- Passes the push of a drive link on to an output link in an engine's variable valve gear.
- Datum: pivot axis, at the drive link's near face.
- Pivot: a 26.96 mm ground shaft surface from 2.6 to 28.6 mm. The part is slid on endways.
- Drive link: a 9.97 mm pin, 22.5 mm from the pivot axis, reaching 10.3 mm past the datum face. It brings 3.5 kN.
- Output link: its upper pin is 30.5 mm from the pivot axis, 130° round from the first, centred at 27.1 mm. It takes 2.5 kN. The link's cheeks stand 14 mm apart.
- That pin sits in a block 12 mm wide and 13.4 mm thick, reaching 9.5 mm above the pin and 6 mm below. The block must slide 0.7 mm up and down, held by an M6 screw with a lock nut, reached from above.
- Oil arrives only as splash.
- Three per head, 150,000 a year.

Two arms at 130 degrees, in different planes on one barrel, suit investment casting. I use 42CrMo4, with the window, holes and bore finished after casting.

The barrel is 34 mm outside a 27 mm bore, a wall of 3.5 mm, and 28.3 mm long. The lug for the drive pin leaves 3.3 mm of metal round its 10 mm hole.

The output arm is 13.4 mm wide, to pass between the link's cheeks. Its window is 12.1 mm wide and 16.9 mm high: the block's 15.5 mm plus 0.7 mm of travel each way. Above it, 5.8 mm of metal takes the M6 thread, and the flat top seats the lock nut. Below it 2.8 mm remains.

The arm is 22 × 13.4 mm, but it overhangs the barrel's end by 5.2 mm, so at the root only 22 × 8.2 mm joins the barrel. 2.5 kN at 13.5 mm bends that with only 51 MPa, so the window and screw govern, not the arm.

A slanted 3 mm hole catches splash and leads it to the pivot.

CAD program (CadQuery, mm):

```python
"""Rocker. The pivot axis is Y; the brief's datum face lies at y = -47.6, and its distances run toward +Y."""

from math import acos, cos, degrees, radians, sin
import cadquery as cq

VALVE_Y = 20.5
ARM_IN = 22.5
ARM_OUT = 30.5
ARM_ANGLE = 130
RING_EYE_D = 16
RING_PIN_D = 10
ROCKER_D = 34
PIVOT_D = 27
FORK_W = 14
ARM_W, ARM_UP, ARM_DOWN = FORK_W - 0.6, 16, 9.5
OIL_HOLE_D, ROCKER_OIL, ROCKER_OIL_ANGLE = 3, (18, -23, 12.5), 60
SLIDER_W, SLIDER_ENDS, TRIM = 12, (-6, 9.5), 0.7
WINDOW_W, WINDOW_H, WINDOW_Z = SLIDER_W + 0.1, SLIDER_ENDS[1] - SLIDER_ENDS[0] + 2 * TRIM, sum(SLIDER_ENDS) / 2
ROCKER_ENDS = (-47.3, -19)
LUG_END = -33.5


def polar(length, angle, center=(0, 0)):
    return center[0] + length * cos(radians(angle)), center[1] + length * sin(radians(angle))


LUG = polar(ARM_IN, -ARM_ANGLE)


def rod(d, y0, y1, x=0, z=0):
    """A cylinder along the shafts."""
    return cq.Workplane("XZ", origin=(x, y1, z)).circle(d / 2).extrude(y1 - y0)


def rocker_lug():
    """Two rounds joined by their outer tangents."""
    hub_r, eye_r = ROCKER_D / 2 - 0.5, RING_EYE_D / 2 + 0.3
    spread = degrees(acos((hub_r - eye_r) / ARM_IN))
    a0, a1 = -ARM_ANGLE - spread, -ARM_ANGLE + spread
    return (
        cq.Workplane("XZ", origin=(0, LUG_END, 0))
        .moveTo(*polar(hub_r, a0))
        .lineTo(*polar(eye_r, a0, LUG))
        .threePointArc(polar(eye_r, -ARM_ANGLE, LUG), polar(eye_r, a1, LUG))
        .lineTo(*polar(hub_r, a1))
        .threePointArc(polar(hub_r, 180 - ARM_ANGLE), polar(hub_r, a0))
        .close()
        .extrude(LUG_END - ROCKER_ENDS[0])
    )


def rocker_arm():
    """The output arm points along x."""
    back = ROCKER_OIL[2]
    corners = [(9, back, 0), (ARM_OUT - 7.7, back, 0.8), (ARM_OUT - 7, ARM_UP, 0.5), (ARM_OUT + 7.5, ARM_UP, 0.5),
               (ARM_OUT + 10.5, 3, 15), (ARM_OUT + 8.5, -ARM_DOWN, 5), (9, -ARM_DOWN, 0)]
    arm = (
        cq.Workplane("XZ", origin=(0, -VALVE_Y, 0))
        .polyline([(x, z) for x, z, _ in corners])
        .close()
        .extrude(ARM_W / 2, both=True)
    )
    for x, z, radius in corners:
        if radius:
            arm = arm.edges(cq.selectors.NearestToPointSelector((x, -VALVE_Y, z))).fillet(radius)
    return arm


rocker = (
    rod(ROCKER_D, *ROCKER_ENDS)
    .edges(">Y")
    .fillet(1)
    .union(rocker_lug())
    .union(rocker_arm())
    .cut(rod(PIVOT_D, -60, 0))
    .cut(rod(RING_PIN_D, ROCKER_ENDS[0], LUG_END, *LUG))
)

# the window that guides the pin's block
window = (
    cq.Workplane("XZ", origin=(ARM_OUT, 0, WINDOW_Z))
    .rect(WINDOW_W, WINDOW_H)
    .extrude(40)
    .edges("|Y")
    .fillet(3)
)
pin_hole = cq.Workplane("XY", origin=(ARM_OUT, -VALVE_Y, 0)).circle(6 / 2).extrude(ARM_UP)

# catches oil for the pivot
down = polar(-1, ROCKER_OIL_ANGLE)
oil_hole = (
    cq.Workplane(cq.Plane(origin=ROCKER_OIL, xDir=(0, 1, 0), normal=(down[0], 0, down[1])))
    .workplane(offset=-2)
    .circle(OIL_HOLE_D / 2)
    .extrude(2 + 15)
)

result = rocker.cut(window).cut(pin_hole).cut(oil_hole)
```
